Each end of a robot's levelling rod turns on a pin that stands out from a plate.

- Datum: the plate's face toward the rod. The plate is 15 thick, with a reamed Ø15 hole.
- A spacer fills the first 10. Two ball bearings, 15 × 28 × 7, follow, to 24.
- The pin must clamp inner rings, spacer and plate together, and may touch nothing of the bearing beyond Ø19.2.
- A closed cover leaves Ø24 × 5 of room over the bearings.
- The back of the plate is free.
- The rod pulls across with up to 1.8 kN, to and fro, 17 from the datum.
- It must be possible to hold the pin while it is tightened.
- 200 a year.

The pin is a cantilever: 1.8 kN × 17 mm = 31 N m, which is 93 MPa in a Ø15 shank, reversing millions of times. I turn it from 42CrMo4 bar that comes quenched and tempered, so no heat treatment follows to warp it.

The shank is Ø14.98, to slide through rings and plate without rattling. The head is Ø19 × 4: it presses on the inner ring only, and fits under the cover. That is too shallow for a good hexagon, so two 3 mm holes take a pin spanner.

From head to thread the grip is 14 + 10 + 15 = 39 mm. An M12 thread follows, with a 20 mm tail for washer and locknut behind the plate. A Ø9 relief, 3.5 long, ends the shank just inside the plate, so the thread can run out and the nut always clamps the stack, not the shank's shoulder.

The model, in FreeCAD:

```python
"""Light pin. z = 0 is under the head, 24 from the plate's face; the thread points to -z."""

import FreeCAD as App
import Part
from FreeCAD import Vector
from math import cos, radians, sin

PIN_PLAY = 0.02                         # off a pin's diameter
LEAD = 0.5                              # lead-in chamfer
PITCH = {3: 0.5, 4: 0.7, 5: 0.8, 6: 1, 8: 1.25, 10: 1.5, 12: 1.75, 16: 2}


def polar(r, angle, at=(0, 0)):
    return at[0] + r * cos(radians(angle)), at[1] + r * sin(radians(angle))


def circle_of(pcd, count, start=0):
    return [polar(pcd / 2, start + 360 * k / count) for k in range(count)]


LAND = 4                                # part of the spacer's length; the head is as high
LIGHT = dict(bearing=(15, 28, 7), count=2, ring=19.2, gap=6, plate=15, thread=12, tail=20)      # 6902


def section(points):
    """Half section of a turned piece through (diameter, z) or (diameter, z, chamfer)."""
    at = [Vector(p[0] / 2, 0, p[1]) for p in points]
    line = []
    for k, p in enumerate(points):
        if len(p) == 3:
            line += [at[k] + (at[j % len(at)] - at[k]).normalize() * p[2] for j in (k - 1, k + 1)]
        else:
            line.append(at[k])
    return Part.Face(Part.makePolygon(line + [line[0]]))


def holes(shape, spots, d, z0, z1):
    return shape.cut([Part.makeCylinder(d / 2, abs(z1 - z0), Vector(x, y, min(z0, z1))) for x, y in spots])


def pin_grip(size):
    return size["gap"] + LAND + size["count"] * size["bearing"][2] + size["plate"]


SPANNER_HOLE = 3
shank = LIGHT["bearing"][0]
grip = pin_grip(LIGHT)
thread = LIGHT["thread"]
tail = LIGHT["tail"]
head = int(LIGHT["ring"])
high = LAND

d, neck, relief = shank - PIN_PLAY, thread - 3, 2 * PITCH[thread]
profile = section([(0, high), (head, high, LEAD), (head, 0, 0.3), (d, 0), (d, relief - grip, LEAD), (neck, relief - grip),
                   (neck, -grip), (thread, -grip), (thread, -grip - tail, 1.5), (0, -grip - tail)])
piece = profile.revolve(Vector(0, 0, 0), Vector(0, 0, 1), 360)
piece = holes(piece, circle_of(shank - 7, 2), SPANNER_HOLE, high - LAND, high)

result = piece
Part.show(result)
```
